In a small wheel motor, a sensor board sits close to the copper coils, and this part keeps its solder joints off them. Measure from the plane of the coil ends and from the motor's axis. The coils cover radii 12 to 20 mm. The board is an arc of 150 degrees, from radius 13 to 22.6 mm. On the side that faces the coils, six wire joints, up to 1 mm high, stand in a straight row 15.2 mm from the axis, 3.6 mm apart. Three sensors at -60, 0 and 60 degrees send their legs through to the board at radius 21.3 mm, three legs each, 1.27 mm apart. A cover with a 46.6 mm bore turns round all this, with its floor 6 mm from the coils. Nothing loads the part but the board's weight. The yearly number is 600.

Insulation and a thin, odd outline are all that is wanted, so the piece is sintered from PA12 powder. 600 a year don't justify a mould, and the shape costs nothing extra in printing.

It follows the board's arc: 150 degrees, out to radius 22.6 mm, which leaves 0.7 mm to the turning cover. Inside it starts at 12.4 mm, a little within the board's edge, so that a wall remains beside the wire joints.

At 2 mm thick it leaves 4 mm of the axial room to the board. A blind pocket, 22 x 3.2 mm and 1.2 mm deep, takes the row of joints; 0.8 mm of nylon stays between them and the copper. Three notches, 4 mm wide and open at the rim, pass the sensors' legs. The rest is flat on both sides, for gluing to coils and board.

The part in CadQuery (millimetres):

```python
"""Hall spacer."""

import math
import cadquery as cq

HALL_BOARD_R, HALL_BOARD_ARC, HALL_ANGLES = (13, 22.6), 150, (-60, 0, 60)  # 60 electrical degrees apart
HALL_BODY = (1.5, 4, 3)
HALL_LEAD_R = 21.3
HALL_SPACER_T, HALL_SPACER_R, HALL_RELIEF = 2, 12.4, (22, 3.2, 1.2)  # keeps the board's solder joints off the coils
HALL_WIRES_X = 15.2


def polar(r, angle):
    return r * math.cos(math.radians(angle)), r * math.sin(math.radians(angle))


def hall_sector(inner):
    """The arc that the Hall board and its spacer cover."""
    outer, half = HALL_BOARD_R[1], HALL_BOARD_ARC / 2
    return (
        cq.Workplane("XY")
        .moveTo(*polar(inner, -half))
        .lineTo(*polar(outer, -half))
        .threePointArc((outer, 0), polar(outer, half))
        .lineTo(*polar(inner, half))
        .threePointArc((inner, 0), polar(inner, -half))
        .close()
    )


length, width, depth = HALL_RELIEF
spacer = hall_sector(HALL_SPACER_R).extrude(HALL_SPACER_T)

for angle in HALL_ANGLES:  # notches for the sensors' legs
    notch = (
        cq.Workplane("XY")
        .center(HALL_LEAD_R + 1, 0)
        .rect(3, HALL_BODY[1])
        .extrude(HALL_SPACER_T)
        .rotate((0, 0, 0), (0, 0, 1), angle)
    )
    spacer = spacer.cut(notch)

pocket = (  # a blind pocket for the wires' joints
    cq.Workplane("XY", origin=(HALL_WIRES_X, 0, HALL_SPACER_T))
    .slot2D(length, width, 90)
    .extrude(-depth)
)

result = spacer.cut(pocket)
```
